We need the upper end wall of a hydraulic vane actuator that turns a robot's base, 20 a year. It also centres the actuator on the bearing housing above. Heights are from the housing's lower face.

- Housing above: bore 139.96 mm, full of return oil, with eight M12 threads on a 172 mm circle, the first at 22.5°.
- Actuator body below: 196 mm outside, chamber 140 mm, hub 100 mm. An O-ring in its upper face seals the chamber; its groove runs from 145.2 to 151.8 mm diameter. The M12 screws pass through it from below. Two 10 mm dowels stand on the same circle at 90° and 270°.
- Spindle through the middle: a ground 70 mm track up to height 6, then 90 mm. A 120 mm locknut starts at height 10.

The spindle swings at 60°/s. Chamber pressure is 70 bar, with peaks of 175 bar at the end stops. Pressure oil must not reach the bearings freely.

A round plate with two close diameters on one axis is a turning job. Ductile iron takes the pressure peaks and gives a good face for the rotor to run against.

The disc is 196 mm across and 26 mm thick. Above it stands a register of 139.92 mm, 0.04 mm under the housing's bore, with an O-ring groove round it. The register is 9 mm high, which leaves 1 mm below the locknut, and it is hollowed to 124 mm to clear the thicker part of the spindle.

The bore is 70.2 mm, so the bearings and not the plate guide the spindle. A groove 4.2 mm wide near mid-thickness holds a PTFE glide seal on the ground track.

Even if 175 bar filled the whole face between the 70 mm track and the outer wall of the body's O-ring groove, at 151.8 mm, the end load would be 14,250 mm² × 17.5 = 249 kN, or 31 kN for each of the eight M12 screws. The proof load of an M12 screw of class 8.8 is 49 kN. Their holes are 13.5 mm; the two dowel holes are reamed through plate and body clamped together, with the bores of both on one mandrel, so that the register centres the chamber too.

The part in CadQuery (millimetres):

```python
"""Waist top plate. Its register centres the actuator on the bearings, and shuts their oil in.
z runs up from the face that lies on the actuator body; the housing's lower face is at z = 26."""

import cadquery as cq

PILOT, SLIP = 0.04, 0.2          # clearance of a register, of a loose spigot or a rotary seal
TIGHT = 0.02
CLEAR = {3: 3.4, 4: 4.5, 5: 5.5, 6: 6.6, 8: 9, 10: 11, 12: 13.5, 16: 17.5, 20: 22}
GROOVE = {1.5: (2.1, 1.15), 2: (2.7, 1.6), 2.5: (3.3, 2)}                        # cord of a static O-ring: groove width and depth
GLIDE = {2.2: 2.45, 3.2: 3.75, 4.2: 5.5}
LARGE_GLIDE = 4.2
BEARINGS = {"32018": (90, 140, 32, 1750), "32008": (40, 68, 19, 280), "32007": (35, 62, 18, 230), "61909": (45, 68, 12, 130),
            "16005": (25, 47, 8, 56), "6005": (25, 47, 12, 80), "16004": (20, 42, 8, 50), "6002": (15, 32, 9, 30)}
SPINDLE_TRACK = 70
WAIST_OD = 196
WAIST_CIRCLE = 172
WAIST_END = 26
WAIST_PILOT = (124, 9)


def ring(d, at, width, depth):
    """A ring that cuts a groove: into a shaft of diameter d, or, with a negative depth, into a bore."""
    return (
        cq.Workplane("XY", origin=(0, 0, at - width / 2))
        .circle(max(d, d - 2 * depth) / 2)
        .circle(min(d, d - 2 * depth) / 2)
        .extrude(width)
    )


TOP_PLATE_SEAL = 14
WAIST_REGISTER = BEARINGS["32018"][1] - 2 * TIGHT - PILOT

bore, (hollow, high) = SPINDLE_TRACK + SLIP, WAIST_PILOT
top = WAIST_END + high
plate = (
    cq.Workplane("XZ")
    .polyline([
        (bore / 2, 0.5), (bore / 2 + 0.5, 0),
        (WAIST_OD / 2 - 1, 0), (WAIST_OD / 2, 1),
        (WAIST_OD / 2, WAIST_END - 1), (WAIST_OD / 2 - 1, WAIST_END),
        (WAIST_REGISTER / 2, WAIST_END),
        (WAIST_REGISTER / 2, top - 1), (WAIST_REGISTER / 2 - 1, top),
        (hollow / 2 + 0.5, top), (hollow / 2, top - 0.5),
        (hollow / 2, WAIST_END),
        (bore / 2 + 1, WAIST_END), (bore / 2, WAIST_END - 1),
    ])
    .close()
    .revolve(360, (0, 0), (0, 1))
    .cut(ring(WAIST_REGISTER, WAIST_END + high / 2, *GROOVE[2.5]))
    .cut(ring(bore, TOP_PLATE_SEAL, LARGE_GLIDE, SLIP / 2 - GLIDE[LARGE_GLIDE]))
)

bolts = cq.Workplane("XY").polarArray(WAIST_CIRCLE / 2, 22.5, 360, 8).circle(CLEAR[12] / 2).extrude(WAIST_END)
dowels = cq.Workplane("XY").polarArray(WAIST_CIRCLE / 2, 90, 360, 2).circle(10 / 2).extrude(WAIST_END)     # reamed to H7

result = plate.cut(bolts).cut(dowels)
```
